Each drive wheel of a 140 kg indoor robot is pressed to the floor by a coil spring, 40 mm outside and 30 mm inside, whose foot needs a seat on the wheel's swing arm. Take the spring's axis and foot as datum. The arm is an upright 8 mm steel plate with its face 23.5 mm to the side, and it has a window 24.2 mm long and 8.2 mm high, centred 4 mm below the foot. A fixed 12 mm guide stem runs down through the spring and past the seat, while the arm swings 5.9 degrees down and 7.8 up about a pivot 82 mm ahead and 13 mm below. At the top of the travel a 24 mm shoulder on the stem stops the seat; with the whole robot on its two drive wheels, the seat then takes 1.4 kN. Yearly need: 1,000.

The seat is a short cantilever off the arm, so I make it a flat plate of the same weldable kind: S355, 8 mm thick, laser-cut, then welded and coated with the arm. At 1.4 kN and 23.5 mm the moment is 33 N m. The 47 × 8 mm root takes it at about 66 MPa.

The plate is 47 mm square, which carries the whole 40 mm spring. Its two free corners are rounded to 16 mm and still lie outside the coil. A tab 24 mm wide enters the arm's window and ends 1 mm short of the far face, which leaves room for weld. Hot-rolled 8 mm plate may run 0.3 mm thick and would then jam in the 8.2 mm window, so a tab over 8.1 mm is ground down to that on its underside.

The weld at the tab's end would leave the whole moment to the tab, at about 129 MPa. So 4 mm fillets also join the plate's edge to the arm on both sides of the tab, above and below. The upper ones, 23 mm long in all with a 2.8 mm throat, pull against the lower ones 8 mm beneath: 4.1 kN, or about 64 MPa. The coil is 7.5 mm from the arm where they begin, so they clear it. The model below is the seat in nominal 8 mm plate, before welding; its comments give the tab's 8.1 mm limit and the fillets.

The stem stays upright while the seat swings, so the hole is a slot, 20 mm along the arm and 14 mm across. The seat shifts up to 2.5 mm against the stem, which leaves 1.4 mm at the slot's end. At the top of the travel the tilted seat meets the 24 mm shoulder on solid plate, 4 mm beyond the slot's end.

The part in CadQuery (millimetres):

```python
"""Spring seat. The origin is on the spring's axis at the seat's underside: the spring's foot is at z = 8, and the arm is toward +Y."""

import cadquery as cq

DRIVE_Y = 190
ARM_T = 8
ARM_LAND = 7
ARM_SKIM = (ARM_T - ARM_LAND) / 2
SPRING_Y = 166
SEAT_TAB = 24
SEAT_SLOT = (20, 14)

half = DRIVE_Y - ARM_SKIM - SPRING_Y
seat = (
    cq.Workplane("XY")
    .box(2 * half, 2 * half, ARM_T, centered=(True, True, False))
    .edges("|Z and <Y")
    .fillet(16)
)

# The tab may be 8.1 thick at most, for the arm's window of 8.2; a thicker one is ground to that on its underside.
# On both sides of it, 4 mm fillets join the plate's edge to the arm, above and below.
tab = cq.Workplane("XY", origin=(0, half, 0)).box(
    SEAT_TAB, ARM_T - 1, ARM_T, centered=(True, False, False)
)
slot = cq.Workplane("XY").slot2D(*SEAT_SLOT).extrude(ARM_T)

result = seat.union(tab).cut(slot)
```
